For an outer-rotor motor we want the piece that closes the magnetic circuit behind the magnets and carries them. Heights in mm start at the face of the rotor cup's disc, on which it stands. The cup's rim, 63.95 across, rises to 4.8 and centres it. The 28 magnets are 10.5° wide, lie on the same 63.95 diameter and fill 3.3 to 13.3, with alternating poles and a field of about 0.85 T. A fixed bore of 68 surrounds the rotor. It turns at up to 2,500 rpm, in dry air at up to 85 °C, and a magnet weighs 0.67 g. The year's need is 1,500.

Flux from half a magnet turns sideways into this ring on its way to the next pole, so the ring must be magnetic and thick enough. Half a magnet is about 2.9 mm wide at its middle. At 0.85 T a 1.5 mm wall then carries 0.85 × 2.9 / 1.5 = 1.6 T, which mild steel takes without saturating hard. A thicker wall would eat into the running gap: at 67 mm outside, 0.5 mm is left to the fixed bore.

S235 is enough, since each magnet pulls outwards with only about 1.4 N at full speed. The ring is turned from tube, inside and outside in one chucking so that it runs true, and zinc plated against rust.

The 64 mm bore leaves 0.05 mm on the diameter for adhesive, on the cup's rim and on the magnets alike. At 13.3 mm high it ends level with the magnets.

The model, in build123d:

```python
"""Rotor yoke."""

import math
from build123d import *

EDGE = 0.2
YOKE_D, YOKE_BORE, YOKE_H = 67, 64, 13.3


def ring_profile(d, bore, h, edge=EDGE):
    return [(d / 2, 0, edge), (d / 2, h, edge)], [(bore / 2, 0, edge), (bore / 2, h, edge)]


YOKE_PROFILE = ring_profile(YOKE_D, YOKE_BORE, YOKE_H)


def corners(profile):
    """The closed half section of a profile, with its chamfers drawn out."""
    loop, points = profile[0] + profile[1][::-1], []
    for before, (r, z, *size), after in zip(loop[-1:] + loop, loop, loop[1:] + loop):
        for towards in (before, after) if size else ():
            share = size[0] / math.dist((r, z), towards[:2])
            points.append((r + (towards[0] - r) * share, z + (towards[1] - z) * share))
        if not size:
            points.append((r, z))
    return points


def half_section(profile):
    with BuildSketch(Plane.XZ) as sketch:
        with BuildLine():
            Polyline(corners(profile), close=True)
        make_face()
    return sketch.sketch


with BuildPart() as yoke:
    revolve(half_section(YOKE_PROFILE), Axis.Z)

result = yoke.part
```
